- The plate carries the inner bearing of a robot's shoulder spindle, and the servo that turns it through a pair of gears.
- Datum: spindle axis, and the plate's face toward the gears.
- Bearing: 42 mm outside, 9 mm wide, its far face 11 mm from the datum face. Its inner ring is 30 mm across. The spindle gear's 33 mm hub and a 35 mm shim reach in past the datum face to meet that ring, and turn with it.
- Servo: axis 48 mm from the spindle along x. Its 26 mm horn stands 7 mm ahead of its mounting face and must reach 2 mm past the datum face. Four M3 threads at x = 66 and 88, y = ±11.
- A flange 20 mm away holds the outer bearing. Three M4 screws join it on a 68 mm circle at 65, 180 and 295 degrees; two 6 mm dowels stand on the same circle at 45 and 315.
- Both bearings must be in line, and the gear centres must hold.
- Load: 600 N on the bearing, 9.7 N m from the servo.
- Ten a year, indoors.

Position matters more here than strength: 600 N on a 42 by 9 mm seat is only 1.6 MPa. I mill the plate from 6061, so that bearing seat, dowel holes and servo holes can be cut true to each other.

The horn stands 7 mm ahead of the servo's face and must show 2 mm, so the plate is 5 mm thick. That is too thin for the bearing. A boss 49 mm across rises to 11 mm and gives a seat 9 mm deep, bored 0.012 mm under size for a press fit. Below it, a lip with a 38 mm bore stops the outer ring and clears the inner one, and leaves the 35 mm shim 1.5 mm all round.

The dowels are a close fit in 6 mm holes and line up the two bearings; the M4 holes have play. The servo's holes are only 3.1 mm for M3, because they set the gear centres. The outline runs like a belt round bearing, screws and servo.

CAD program (build123d, mm):

```python
"""Shoulder gear plate."""

import math
from collections import namedtuple
from build123d import *

CLEAR = {2: 2.4, 3: 3.4, 4: 4.5, 5: 5.5}
CLOSE = {2: 2.1, 3: 3.1, 4: 4.1}  # where screws also locate a servo
PRESS = 0.012
LEAD_IN = 0.3
Servo = namedtuple("Servo", "back half_w half_h horn_d horn_z circle count screw face_x face_y flank_x flank_z deep")
MEDIUM = Servo(46, 16, 22, 26, 29, 19, 4, 3, (-18, -40), 11, (-8, -32), 12, 7)
Bearing = namedtuple("Bearing", "bore d width shoulder")
B6905 = Bearing(25, 42, 9, 30)
MODULE = 1.5
TEETH = 32
CENTRES = MODULE * TEETH
SEAT_H = 11
SEAT_D = 49
LIP_D = 38
CHEEK = 5
DOWEL = 6
SHOULDER_BOLT_CIRCLE, SHOULDER_BOLT_ANGLES, SHOULDER_DOWEL_ANGLES = 68, (65, 180, 295), (45, 315)


def lobes(circles, plane=Plane.XY):
    """A face whose edge runs like a belt round circles (u, v, radius), counter-clockwise; a negative radius is a hollow."""
    normals = []
    for (u, v, r), (p, q, s) in zip(circles, circles[1:] + circles[:1]):
        normals.append(math.atan2(q - v, p - u) - math.acos((r - s) / math.hypot(p - u, q - v)))
    rim = lambda c, angle: Vector(c[0] + c[2] * math.cos(angle), c[1] + c[2] * math.sin(angle))
    edges = []
    for k, circle in enumerate(circles):
        a, b = normals[k - 1], normals[k]
        turn = (b - a) % math.tau if circle[2] > 0 else -((a - b) % math.tau)
        edges += [Edge.make_three_point_arc(rim(circle, a), rim(circle, a + turn / 2), rim(circle, b)), Edge.make_line(rim(circle, b), rim(circles[(k + 1) % len(circles)], b))]
    face = Face(Wire(edges))
    return (face if face.normal_at().Z > 0 else -face).moved(plane.location)


def grid(us, vs):
    return [(u, v) for u in us for v in vs]


def ring(diameter, count, start=0, centre=(0, 0)):
    return [(centre[0] + diameter / 2 * math.cos(a), centre[1] + diameter / 2 * math.sin(a)) for a in (math.radians(start + 360 * k / count) for k in range(count))]


def level(z):
    return Plane.XY.offset(z)


def discs(spots, diameter, plane=Plane.XY):
    return [Face(Wire.make_circle(diameter / 2)).moved(plane.location * Pos(u, v)) for u, v in spots]


def holes(spots, diameter, plane=Plane.XY, depth=None):
    """Holes along the plane's normal: through all, or to a depth under the plane."""
    extrude(discs(spots, diameter, plane), -depth if depth else 400, both=not depth, mode=Mode.SUBTRACT)


def lead_in(piece, diameter, z, size=LEAD_IN):
    chamfer([e for e in piece.edges().filter_by(GeomType.CIRCLE) if abs(2 * e.radius - diameter) < 1e-3 and abs(e.arc_center.Z - z) < 1e-3], size)


def face_holes(servo):
    return grid(servo.face_x, (-servo.face_y, servo.face_y))


SHOULDER_BOLTS = [ring(SHOULDER_BOLT_CIRCLE, 1, angle)[0] for angle in SHOULDER_BOLT_ANGLES]
SHOULDER_DOWELS = [ring(SHOULDER_BOLT_CIRCLE, 1, angle)[0] for angle in SHOULDER_DOWEL_ANGLES]


def bearing_seats(piece, spots):
    """Bosses on a plate that lies on z = 0, each with a seat for a 6905 bearing above a lip."""
    extrude(discs(spots, SEAT_D), SEAT_H)
    holes(spots, LIP_D)
    holes(spots, B6905.d - PRESS, level(SEAT_H), B6905.width)
    lead_in(piece, B6905.d - PRESS, SEAT_H)


screws = [(CENTRES - x, y) for x, y in face_holes(MEDIUM)]
with BuildPart() as plate:
    end = CENTRES - MEDIUM.face_x[1]
    extrude(lobes([(*SHOULDER_BOLTS[1], 6), (0, 0, 27), (*SHOULDER_BOLTS[2], 6), (end, -MEDIUM.face_y, 5), (end, MEDIUM.face_y, 5), (*SHOULDER_BOLTS[0], 6), (0, 0, 27)]), CHEEK)
    bearing_seats(plate, [(0, 0)])
    holes([(CENTRES, 0)], MEDIUM.horn_d + 2)
    holes(SHOULDER_BOLTS, CLEAR[4])
    holes(SHOULDER_DOWELS, DOWEL)
    holes(screws, CLOSE[3])

result = plate.part
```
